The levelling rods of a palletizing robot swing on overhung pins, four to a robot and 1,200 a year. Each pin stands in a 40 mm bore, 44 mm deep, in an iron casting. Measured out from the casting's face, a lip seal for a 45 mm shaft runs at 3 to 8 mm, and a needle bearing of 35 mm bore sits at 13 to 33 mm between two 3 mm washers. An M35 × 1.5 lock nut, 8 mm thick, clamps the stack from outside. The rod loads the middle of the bearing with up to 22 kN, in either direction, and swings without a break all shift.

The load acts 23 mm out from the casting, so the pin is a short cantilever. At the mouth of the bore the bending stress is 22,000 × 23 / 6,280 = 81 MPa. Quenched and tempered 42CrMo4 carries that with plenty in hand, which is right for a load that reverses.

The 33 mm seat is ground to 40.06 mm and pressed in. A 45 mm collar, 10 mm long, does three jobs: it stops against the casting, carries the seal lip, and backs the inner washer. Its outer edge is chamfered 2 mm long so that the seal slides on without damage.

The bearing journal is ground to 35.02 mm. The last 12 mm is the M35 × 1.5 thread, and the pin ends 1 mm beyond the nut. All of it is turned from bar.

The model, in FreeCAD:

```python
"""Rod pin."""

import FreeCAD as App
import Part
from FreeCAD import Vector

PRESS = 0.06
BEARING_FIT = 0.02


def stepped(start, *steps, lead=-1.0):
    """A run of (diameter, end) steps from `start`, chamfered at both ends; a positive lead chamfers a bore."""
    points, z = [], start
    for d, end in steps:
        points += [(d, z), (d, end)]
        z = end
    (d0, z0), *middle, (d1, z1) = points
    return [(d0 + 2 * lead, z0), (d0, z0 + abs(lead)), *middle, (d1, z1 - abs(lead)), (d1 + 2 * lead, z1)]


def stub_shaft(seat_d, seat, collar_d, collar, *steps):
    """A pressed seat, a collar with a lead-in for the lip seal, bearing journals and the thread of a lock nut."""
    points = stepped(-seat, (seat_d, 0), (collar_d, collar), *steps)
    k = points.index((collar_d, collar))
    return [*points[:k], (collar_d, collar - 2), (collar_d - 2, collar), *points[k + 1:]]


PIN_COLLAR = 10
ROD_PIN = stub_shaft(40 + PRESS, 33, 45, PIN_COLLAR, (35 + BEARING_FIT, 33), (35, 45))


def polygon(points):
    return Part.Face(Part.makePolygon([*points, points[0]]))


def turned(profile):
    """A solid of revolution about Z, from points (diameter, z)."""
    face = polygon([Vector(d / 2, 0, z) for d, z in profile])
    return face.revolve(Vector(0, 0, 0), Vector(0, 0, 1), 360)


ends = [(0, ROD_PIN[-1][1]), (0, ROD_PIN[0][1])]

result = turned([*ROD_PIN, *ends])
Part.show(result)
```
